A foam cutter's gantry pulls itself along a toothed steel rack, and this part carries the rack down the middle of the machine. It fits between two end posts 4,920 mm apart; measured from the near post, it rests on three 40 mm square props at 1,210, 2,460 and 3,710, each with an M8 thread in its centre. The rack, 20 x 20 x 3,996, starts at 375 and is held on one side by M6 screws every 200 mm, 20 above the props' tops. At each end an angle bracket holds it from below with an M8 screw 45 from the post, stop blocks sit on both sides with M8 screws at 180 and 240, and a 10 mm thick switch flag is screwed on top at 185. Sensors pass 52 above the props. The drive pushes with 740 N, 1,500 N at peak. Straight below its pinion, a roller on the gantry runs under the rack and holds it up to the teeth. Indoors, dry; 60 a year.

Every side of this beam has something screwed to it, so a 40 x 40 slotted profile in 6063 suits it: extruded, sawn to 4,920 and drilled three times. The side slots lie 20 above the base, exactly where the rack and the stop blocks need their screws. The top slot takes the flags and the bottom one the end brackets. Slot nuts also let the rack be shifted before it is tightened.

At 40 high plus a 10 mm flag, the sensors keep a gap of 2. The three 9 mm holes go right through to the props and are countersunk, so no head stands up in the sensors' way.

Strength is not the issue: 1,500 N over the 790 mm² or so left at a hole is 1.9 MPa. Sag matters more for the teeth. Beam and rack weigh 0.055 N/mm, and over 1,250 between props they sink at most 5 x 0.055 x 1,250⁴ / (384 x 70,000 x 144,000) = 0.17 mm. At peak the 20° teeth also press the rack down with 1,500 x tan 20° = 546 N, which alone would bend the beam by at most 546 x 1,250³ / (48 x 70,000 x 144,000) = 2.2 mm; the roller under the rack takes that thrust back into the gantry, so the gantry must never be driven without it.

The model, in FreeCAD:

```python
"""Rack beam. It runs along z from the near post at z = 0; +x is up, and the props' tops are at x = -20."""

import FreeCAD as App
import Part
from FreeCAD import Vector

X = Vector(1, 0, 0)
Z = Vector(0, 0, 1)
CLEARANCE = {3: 3.4, 4: 4.5, 5: 5.5, 6: 6.6, 8: 9, 10: 11}
SUNK_HEAD = 2.24  # ISO 10642 head, in thread diameters
CELL = 40
CORE = 6.8
CORNER = 3
LIP = 4.5
SLOT = [(4, 0), (4, LIP), (10, LIP), (10, 6.5), (4.3, 12.2)]  # half width, depth
TABLE_L = 5000
BAY_YS = [TABLE_L * k / 4 for k in (1, 2, 3)]

length = TABLE_L - 2 * CELL

bar = Part.makeBox(CELL, CELL, length, Vector(-CELL / 2, -CELL / 2, 0))
bar = bar.makeFillet(CORNER, [e for e in bar.Edges if abs(e.Length - length) < 0.01])

# The standard section: a slot to each of its sides, and a core
points = [Vector(u, CELL / 2 - v, 0) for u, v in SLOT]
points += [Vector(-u, CELL / 2 - v, 0) for u, v in SLOT[::-1]]
slot = Part.Face(Part.makePolygon(points + points[:1])).extrude(Z * length)
for angle in (0, 90, 180, 270):
    bar = bar.cut(slot.rotated(Vector(0, 0, 0), Z, angle))
bar = bar.cut(Part.makeCylinder(CORE / 2, length))

# Sunk M8 holes, from the top down
d = CLEARANCE[8]
sink = SUNK_HEAD * 8
for y in BAY_YS:
    at = Vector(CELL / 2, 0, y - CELL)
    bar = bar.cut(Part.makeCylinder(d / 2, CELL, at, -X))
    bar = bar.cut(Part.makeCone(sink / 2, d / 2, (sink - d) / 2, at, -X))

result = bar.removeSplitter()
Part.show(result)
```
